The drone's centre frame is two flat plates, each 2 mm thick, with 32 mm between their facing surfaces. We need the piece that keeps them apart wherever a landing leg is screwed on. An M4 screw comes down through a 4.5 mm hole in the top plate, passes your piece and a 6.5 mm hole in the lower plate, and ends in the leg's socket below. The socket has a recess there, 6.5 mm across and 2.5 mm deep. Your piece must also keep the socket in line with the lower plate, so that the screw doesn't do it. A hard landing pulls on the screw with about 250 N. It works outdoors, in spray. 1,600 a year.

Spacing and locating can be one turned piece. I take 8 mm round 6061: the body is 32 mm long and has a 4.5 mm bore for the screw. That leaves 34 mm² of metal, so 250 N adds only 7 MPa to what tightening puts in.

The lower end steps down to a 6.4 mm spigot, 4 mm long. Two millimetres of it fill the plate and two enter the socket, half a millimetre short of the recess's floor, so the socket still seats on the plate. With 0.1 mm of play in both holes the spigot lines them up, and side loads from the leg meet a 6.4 mm shank before they reach the screw. Its tip has a 0.3 mm chamfer, to find the holes. The shoulder left round the spigot is what bears on the plate. The piece is tumbled, then anodised against the spray.

The model, in CadQuery:

```python
"""Frame spacer."""

import cadquery as cq

M4_CLEAR = 4.5
CLAMP_H = 16
SPACER_D = 8
SPIGOT_D = 6.4
SPIGOT_LENGTH = 4


def turned(points):
    """A round piece from its half section (radius, z)."""
    return cq.Workplane("XZ").polyline(points).close().revolve(360, (0, 0), (0, 1))


SPACER_PROFILE = [(SPIGOT_D / 2 - 0.3, -SPIGOT_LENGTH), (SPIGOT_D / 2, 0.3 - SPIGOT_LENGTH), (SPIGOT_D / 2, 0), (SPACER_D / 2, 0), (SPACER_D / 2, 2 * CLAMP_H)]

spacer = turned([(M4_CLEAR / 2, -SPIGOT_LENGTH), *SPACER_PROFILE, (M4_CLEAR / 2, 2 * CLAMP_H)])

result = spacer
```
